Design the short neck that joins a valve flange to the suction trap of an ammonia compressor. Gas flows down through it at up to 905 m³/h.

Heights are in mm above the trap's horizontal axis.

- The trap is a cylinder, 285 outside with an 8 wall. Its top has a 168.2 round opening.
- The flange above is 235 across, with a 150 bore. Its underside lies at 146, only 3.5 above the trap's crown.
- A strainer screen, 168 in diameter, lies along the trap's axis and is drawn out endways.
- Internal pressure is 21 bar; both joints are welded and must be tight.
- Quantity: 60 a year.

With 3.5 mm between flange and trap, no torch reaches the flange seam from outside. That settles the shape. The neck is welded into the trap first, then the flange is laid on and its seam is welded from inside the bore. The top end therefore has a 45° bevel that opens inward, with a 1.5 mm root face at the outside.

I saw it from 6 in mild steel pipe with a 154 mm bore, so it is no tighter than the flange. That pipe is 168.3 mm outside and can run over a millimetre larger, so its outside is turned to 168 to enter the 168.2 opening. The 7 mm wall carries 2.1 × 161 / 14 = 24 MPa at 21 bar.

It is 46 mm long, from 100 to 146 above the axis. At the sides of the opening the trap's inner surface lies at 105, so a square-cut foot still reaches at least 5 mm inside it all round, and no saddle cut is needed. The foot stays 16 mm above the screen.

The part in OpenSCAD (millimetres):

```openscad
/*
Suction nozzle: the neck between trap and flange. It is welded into the trap first. The flange sits close over the trap, so its seam is welded from inside the bore.

z = 0 is the neck's foot, 100 above the trap's axis. SUCTION_TOP (the flange's upper face) and SUCTION_FOOT are heights above the floor.
*/

$fn = 192;

ROOT_FACE = 1.5;
HALF_VEE = 45;
PIPE_6 = 168;
NECK_BORE = 154;
STACK_T = 25;
SUCTION_TOP = 1676;
SUCTION_FOOT = 1605;

length = SUCTION_TOP - STACK_T - SUCTION_FOOT;

// A weld bevel on the wall's top end, open toward the bore
root = PIPE_6 / 2 - ROOT_FACE;
bevel_depth = (root - NECK_BORE / 2) * tan(HALF_VEE);

rotate_extrude()
    polygon([
        [NECK_BORE / 2, 0],
        [PIPE_6 / 2, 0],
        [PIPE_6 / 2, length],
        [root, length],
        [NECK_BORE / 2, length - bevel_depth],
    ]);
```
